- Takes the throw of a spring-driven crank through a wall to a row of switch rotors: 45 degrees in about 20 ms.
- Positions in mm along the shaft, from the mechanism's mid-plane:
  - 11 to 19: bush of 10 bore, in a block whose nose ends at 19.
  - 19.5 to 29.5: crank of 20 bore. It turns 45 degrees freely on the shaft, then drives a parallel key 6 x 6 x 10, whose top stands 12.5 from the axis.
  - 37 to 40: steel wall with a reamed 20 hole, the second bearing.
  - 40.2 to 46.2: drive bar with a 14.05 square hole, one flat square to the key's radius. The rotor closes the space behind it.
- Torque: 25 N m in service, an estimated 55 if a contact has welded.
- The toggle spring presses the crank sideways with up to 2,130 N at 15.5, and a slide with up to 2,780 N at 33, at times the same way.
- 600 a year.

Two bearings, a key and a square follow one another within 35 mm, so this is a short stepped shaft. I turn it from C45, with pilot and journal in one chucking so that they run true, then mill square and keyway.

The pilot is 9.96 in diameter. Its bush takes the toggle spring's push and about a quarter of the slide's: (2,130 + 700) / (10 × 7.5) = 38 MPa. The journal, 19.94, carries the crank and runs on through the wall.

The 14 mm square measures 19.8 across its corners, so it comes out of the journal's own diameter. It's the weakest section in torsion: 55,000 / (0.208 × 14³) = 96 MPa.

The keyway is 3.5 deep and open toward the pilot. It ends at 32.5, which leaves the journal whole where it runs in the wall. The shoulder at 19.1 meets the block's nose, and the drive bar stops the shaft the other way, so it needs no retaining ring.

The part in OpenSCAD (millimetres):

```openscad
// Deck shaft. Its pilot runs in a bearing block and its journal in the steel wall; the square carries the drive bar.

$fn = 96;

MECHANISM_WIDTH = 80;
DRIVE_BAR = [66, 30, 6];
DRIVE_SQUARE = 14;
BLOCK_NOSE = 19;
DECK_SHAFT = 20;
PILOT = 10;
DRIVE_KEY = 6;
CRANK_X = [19.5, 29.5];

side = MECHANISM_WIDTH / 2;
eps = 0.01;

// A cylinder between two heights.
module round_between(diameter, z) {
    translate([0, 0, z[0]])
        cylinder(d = diameter, h = z[1] - z[0]);
}

// A keyway along the shaft, open at the shoulder and round at its upper end.
module keyway() {
    floor_x = DECK_SHAFT / 2 - 3.5;
    translate([floor_x, 0, 0])
        rotate([90, 0, 90])
            linear_extrude(DECK_SHAFT - floor_x) {
                translate([-DRIVE_KEY / 2, BLOCK_NOSE])
                    square([DRIVE_KEY, CRANK_X[1] - BLOCK_NOSE]);
                translate([0, CRANK_X[1]])
                    circle(d = DRIVE_KEY);
            }
}

difference() {
    union() {
        round_between(PILOT - 0.04, [BLOCK_NOSE - 7.5, BLOCK_NOSE + 0.1 + eps]);
        round_between(DECK_SHAFT - 0.06, [BLOCK_NOSE + 0.1, side]);
        translate([-DRIVE_SQUARE / 2, -DRIVE_SQUARE / 2, side - eps])
            cube([DRIVE_SQUARE, DRIVE_SQUARE, DRIVE_BAR[2] + eps]);
    }
    keyway();
}
```
